When a desk microphone is live, a band round its 25 mm barrel must glow orange and be seen from every side of the table. Along the barrel from its pivot, the band fills the gap between a painted collar ending at 31.5 mm and a metal sleeve, 25 mm outside and 23 mm bore, starting at 37 mm; it slides over a 13.94 mm spigot, and a lamp board 22.4 mm across has its face at 37.2 mm, with six small orange diodes on an 18.3 mm circle standing up to 2 mm toward the collar. It carries no load, and 20,000 are made a year.

Six points of light have to become one even band, so the ring is injection-moulded in orange polycarbonate of a diffusing grade. It is a shallow cup: the diodes stand in its hollow and shine into the floor, and the rim shows the light outside.

The cup starts at 31.7 mm, 0.2 mm clear of the collar, and its rim butts on the sleeve at 37 mm. The floor slopes, from 1.6 mm thick at the bore to 3.8 mm near the rim, and leaves about 2.6 mm of height for the diodes on their circle. The rim's wall is about 1.7 mm.

The bore, 14.1 to 14.2 mm, slides over the spigot, where the ring is glued. The outside tapers from 25.1 to 24.9 mm for draft, which is hardly visible beside the 25 mm sleeve. There are no undercuts, so a plain core pin forms the bore.

The model, in CadQuery:

```python
"""Light ring. The diodes stand in its hollow and shine into the sloping floor"""

import cadquery as cq

BARREL_D = 25
RING = 31.5
SLEEVE = 37
COLLAR_BORE = 14
RING_GAP = 0.2
RING_INSIDE = 21.6
RING_FLOOR = 1.6


def section(*points):
    """The half section of a round piece, from (diameter, z) points."""
    return cq.Workplane("XZ").polyline([(d / 2, z) for d, z in points]).close()


back = RING + RING_GAP
ring = section(
    (COLLAR_BORE + 0.2, back),
    (BARREL_D + 0.1, back),
    (BARREL_D - 0.1, SLEEVE),
    (RING_INSIDE, SLEEVE),
    (RING_INSIDE - 0.1, SLEEVE - 1.5),
    (COLLAR_BORE + 0.1, back + RING_FLOOR),
).revolve(360, (0, 0, 0), (0, 1, 0))

result = ring
```
